The spider turns the 15 mm stroke of one air cylinder into the motion of three finger links, at 90, 210 and 330 degrees. Measured from the centre of its underside, it sits on the cylinder's end plate, which has two parallel flats 21 mm apart running at 45 degrees and two M3 threads 14 mm apart on the other diagonal; each link hangs on a 4 mm shoulder screw, 12 mm long under a head 6 mm across and 2 mm high, with an M3 end, at 45 mm radius and 5 mm down, and measures 8.5 mm over its bushes. Fixed legs 7 mm wide cross the arms between 17 and 27 mm radius. Each link loads its arm with up to 40 N downward or 30 N upward, or three times that if its finger alone is blocked, the links are guided sideways at their lower ends, and at the top of the stroke a fixed stop meets the spider's middle with up to 120 N and there is 6.7 mm of room above the underside, screw heads included; 500 a year.

The legs stand right in line with the links, so each arm needs a window: 8.6 mm wide, from 14 to 30 mm radius. That leaves two strips beside the leg. A 55 mm blend widens them toward the middle, where bending grows, and at 40 N the 3 mm plate sees about 45 MPa along the window, or 135 MPa at 120 N. Its thickness also leaves room for 3 mm screw heads above.

The forks are 18 mm wide with a 10 mm gap. The link floats 0.75 mm each way, so the fork doesn't fight its lower guide. One cheek is reamed for the shoulder and counterbored for the head; the other is tapped M3, and the shoulder stops against it.

Two keys 21.1 mm apart take the end plate's flats and set the arms' direction, which two screws in clearance holes wouldn't. I mill it all in one piece from 6061-T6 plate, forks up, then face it to thickness.

The model, in CadQuery:

```python
"""Spider."""

import math
import cadquery as cq

ARMS = (90, 210, 330)  # rear, left and right finger
LEAD_IN = 0.3  # chamfer of bores, slots and seats
EDGE = 0.3  # broken edge of milled pieces
MILLED_PLAY = 0.1
M3 = 3
M4 = 4
M6 = 6
CLEAR = {M3: 3.4, M4: 4.5, M6: 6.6}
END_WAIST = 21
END_ANGLE = 45  # the end plate's two flats run at this angle
END_HOLES = 14  # two M3 on a diagonal
END_SCREWS = [(s * END_HOLES / 2 * math.sin(math.radians(END_ANGLE)), -s * END_HOLES / 2 * math.cos(math.radians(END_ANGLE))) for s in (1, -1)]
PIN_SEAT = 4.02
FORK_CBORE_D, FORK_CBORE_DEEP, DRILL_POINT = 6.3, 2.2, 118
SPIDER_T, SPIDER_R, SPIDER_ARM = 3, 50, 18
SPIDER_BLEND = 55  # widens the arms beside the windows
FORK_LEN, FORK_H, FORK_MOUTH, FORK_CORNER, FORK_PIN_DROP = 10, 10, 12, 2, 5
FORK_GAP, FORK_FLARE = 10, 2  # the link is guided at its lower end, and its upper eye is free by 0.75 each way
FORK_R = SPIDER_R - FORK_LEN / 2
WINDOW_IN, WINDOW_OUT, WINDOW_W = 14, 30, 8.6  # the legs pass here
KEY_LEN, KEY_T, KEY_H = 16, 2, 1.5  # two keys take the end plate's flats and clock the spider within 0.4 degrees
KEY_GAP = END_WAIST + MILLED_PLAY


def lead_in(width, mouth, length):
    """The cutter of the two chamfers of a gap of that width, which runs along x and opens downward at z = -mouth."""
    half = [(mouth - LEAD_IN, width / 2), (mouth + LEAD_IN, width / 2 + 2 * LEAD_IN)]
    section = cq.Plane(origin=(0, 0, 0), xDir=(0, 0, -1), normal=(1, 0, 0))
    return cq.Workplane(section).polyline(both_sides(half)).close().extrude(length, both=True)


def spider_outline():
    arm = cq.Workplane().box(SPIDER_R, SPIDER_ARM, SPIDER_T, centered=(False, True, False))
    outline = arm.rotate((0, 0, 0), (0, 0, 1), ARMS[0])
    for angle in ARMS[1:]:
        outline = outline.union(arm.rotate((0, 0, 0), (0, 0, 1), angle))
    return (
        outline.edges("|Z")
        .filter(lambda e: math.hypot(e.Center().x, e.Center().y) < SPIDER_ARM)
        .fillet(SPIDER_BLEND)
    )


def spider_windows():
    return (
        cq.Workplane()
        .polarArray((WINDOW_IN + WINDOW_OUT) / 2, ARMS[0], 360, len(ARMS))
        .slot2D(WINDOW_OUT - WINDOW_IN, WINDOW_W)
        .extrude(SPIDER_T)
    )


def both_sides(half):
    """The corners of an outline that is the same on both sides of x."""
    return [(x, -y) for x, y in half] + half[::-1]


fork_gap = (
    cq.Workplane()
    .polyline(both_sides([(-FORK_LEN, FORK_GAP / 2), (FORK_LEN / 2 - FORK_FLARE, FORK_GAP / 2), (FORK_LEN / 2, FORK_MOUTH / 2)]))
    .close()
    .extrude(-FORK_H)
)
fork = (
    cq.Workplane(origin=(0, 0, -FORK_H / 2))
    .box(FORK_LEN, SPIDER_ARM, FORK_H)
    .faces("<Z").edges("|Y").chamfer(FORK_CORNER)
    .copyWorkplane(cq.Workplane("XZ", origin=(0, -SPIDER_ARM / 2, -FORK_PIN_DROP)))
    .hole(FORK_CBORE_D, FORK_CBORE_DEEP)
    .copyWorkplane(cq.Workplane("XZ", origin=(0, -SPIDER_ARM / 2 + FORK_CBORE_DEEP, -FORK_PIN_DROP)))
    .cskHole(PIN_SEAT, FORK_CBORE_D, DRILL_POINT, SPIDER_ARM / 2)  # the drill's cone leads the shoulder in
    .copyWorkplane(cq.Workplane("ZX", origin=(0, SPIDER_ARM / 2, -FORK_PIN_DROP)))
    .cskHole(M3, M3 + 2 * LEAD_IN, 90, SPIDER_ARM / 2)
    .cut(fork_gap)
    .cut(lead_in(FORK_GAP, FORK_H, FORK_LEN))
)

keys = (
    cq.Workplane()
    .rect(KEY_LEN, KEY_GAP + 2 * KEY_T)
    .extrude(-KEY_H)
    .cut(cq.Workplane().rect(KEY_LEN, KEY_GAP).extrude(-KEY_H))
    .cut(lead_in(KEY_GAP, KEY_H, KEY_LEN))
)

spider = spider_outline().cut(spider_windows()).faces(">Z").edges().chamfer(EDGE)
for angle in ARMS:
    spider = spider.union(fork.translate((FORK_R, 0, 0)).rotate((0, 0, 0), (0, 0, 1), angle))
spider = (
    spider.union(keys.rotate((0, 0, 0), (0, 0, 1), END_ANGLE))
    .copyWorkplane(cq.Workplane(origin=(0, 0, SPIDER_T)))
    .pushPoints(END_SCREWS)
    .hole(CLEAR[M3])
)

result = spider
```
